This part joins a chuck to the end of a measuring spindle. The shaft's end face is the datum; forward is toward the chuck.

- Shaft: 95 mm diameter, with eight M10 threads 21 mm deep on a 66 mm circle.
- Behind it a seal runs on the same 95 mm. The seal's cap has screw heads on a 148 mm circle that reach to 12 mm behind the datum. Cap and seal must come off forward without drawing the shaft.
- Chuck: rear face 15 mm forward, 200 mm across, with a 140 mm bore 9 mm deep and six clearance holes for M12 screws on a 170 mm circle.
- A 34.5 mm drawbar passes through the middle.
- Load: 2.5 kN down, 284 mm forward, turning; torque up to 330 Nm.
- The chuck must run true to the shaft's bearings.
- Six a year.

The seal can only come off forward if the flange is separate from the shaft, so it is a screwed piece, turned from C45 bar.

A socket 10 mm deep centres it on the 95 mm shaft with 0.02 mm of play. The 200 mm flange is 25 mm thick and clears the cap's screw heads by 2 mm. An 8 mm spigot, 139.96 mm across, centres the chuck and stays 1 mm short of its bore's floor. A 38.1 mm hole passes the drawbar.

The load's moment is 2.5 kN × 0.284 m = 0.7 kNm. On eight screws it adds at most 4 × 0.7 / (8 × 0.066) = 5.3 kN to one M10, well within its preload. Their heads are sunk 11 mm, below the spigot's face. The six M12 threads go right through the flange.

Face and spigot are ground with the flange mounted on its spindle, which removes the error of the socket's fit until the flange comes off for a new seal. Put back, it can sit up to 0.02 mm from where it was ground. So one screw hole and its thread in the shaft are marked, to bring it back the same way round, and the spigot is tapped true under a dial gauge before the eight screws are tightened. The chuck has 0.04 mm of play on the spigot and is set true in the same way before its own screws are tightened. The part is blackened against rust.

CAD program (build123d, mm):

```python
"""Nose flange."""

import functools
import math
from build123d import *

LEAD_IN = 0.5
SLIDING = 0.02
CLEAR = {3: 3.4, 4: 4.5, 5: 5.5, 6: 6.6, 8: 9, 10: 11, 12: 13.5}


def polar(radius, angle):
    return radius * math.cos(math.radians(angle)), radius * math.sin(math.radians(angle))


def bolt_circle(diameter, count, start=0):
    return [polar(diameter / 2, start + 360 * k / count) for k in range(count)]


SEAL_BORE = 95
NOSE_BACK, NOSE_FACE, NOSE_FLANGE, NOSE_SPIGOT, SPIGOT_LENGTH, NOSE_SCREWS = 390, 415, 200, 140, 8, bolt_circle(170, 6)
SHAFT_END = 400
SHAFT_SCREWS = bolt_circle(66, 8)
SHAFT_SCREW_SINK = 11
SPINDLE_BORE = 38.1
NOSE_PLAY = 0.04
HANGING = (Align.CENTER, Align.CENTER, Align.MAX)


def spread(place, spots, z=0, turn=Location()):
    return [place * Pos(x, y, z) * turn for x, y in spots]


def piece(make):
    """Builds a piece once and names it after its function."""
    @functools.cache
    @functools.wraps(make)
    def named():
        part = make()
        part.label = make.__name__[5:].replace("_", " ").capitalize()
        return part
    return named


def outline(*points):
    """A sketch through corners (x, y) or (x, y, radius)."""
    with BuildSketch(mode=Mode.PRIVATE) as sketch:
        with BuildLine():
            if any(len(p) > 2 for p in points):
                FilletPolyline(*[p[:2] for p in points], radius=[p[2] if len(p) > 2 else 0 for p in points], close=True)
            else:
                Polyline(*points, close=True)
        make_face()
    return sketch.sketch


def section(*points):
    """The half section of a round piece through corners (radius, z) or (radius, z, chamfer), to revolve about z."""
    spots = []
    for k, (r, z, *edge) in enumerate(points):
        for other in (points[k - 1], points[(k + 1) % len(points)]) if edge else ():
            way = Vector(other[0] - r, other[1] - z).normalized() * edge[0]
            spots.append((r + way.X, z + way.Y))
        spots += [] if edge else [(r, z)]
    return Plane.XZ * outline(*spots)


def face_at(at):
    return at if isinstance(at, Location) else Pos(0, 0, at)


def drill(diameter, spots, at, depth):
    """Holes that go down from a face, which is given by its height or as a place."""
    with Locations(*spread(face_at(at), spots)):
        Cylinder(diameter / 2, depth, align=HANGING, mode=Mode.SUBTRACT)


def counterbore(size, spots, at, depth, sunk):
    drill(CLEAR[size], spots, at, depth)
    drill({4: 8, 5: 10, 6: 11, 10: 18, 12: 20}[size], spots, at, sunk)


@piece
def make_nose_flange():
    """It comes off the shaft, so that the front cap and seal can. The shaft's end face lies at z = 400, and z points forward."""
    socket, spigot, top, hole = (SEAL_BORE + SLIDING) / 2, (NOSE_SPIGOT - NOSE_PLAY) / 2, NOSE_FACE + SPIGOT_LENGTH, SPINDLE_BORE / 2
    with BuildPart() as flange:
        revolve(section((socket, NOSE_BACK, LEAD_IN), (NOSE_FLANGE / 2, NOSE_BACK, 1), (NOSE_FLANGE / 2, NOSE_FACE, 1), (spigot, NOSE_FACE), (spigot, top, 1),
                        (hole, top), (hole, SHAFT_END), (socket, SHAFT_END)))
        drill(12, NOSE_SCREWS, NOSE_FACE, NOSE_FACE - NOSE_BACK)
        counterbore(10, SHAFT_SCREWS, top, top - SHAFT_END, SHAFT_SCREW_SINK)
    return flange.part


result = make_nose_flange()
```
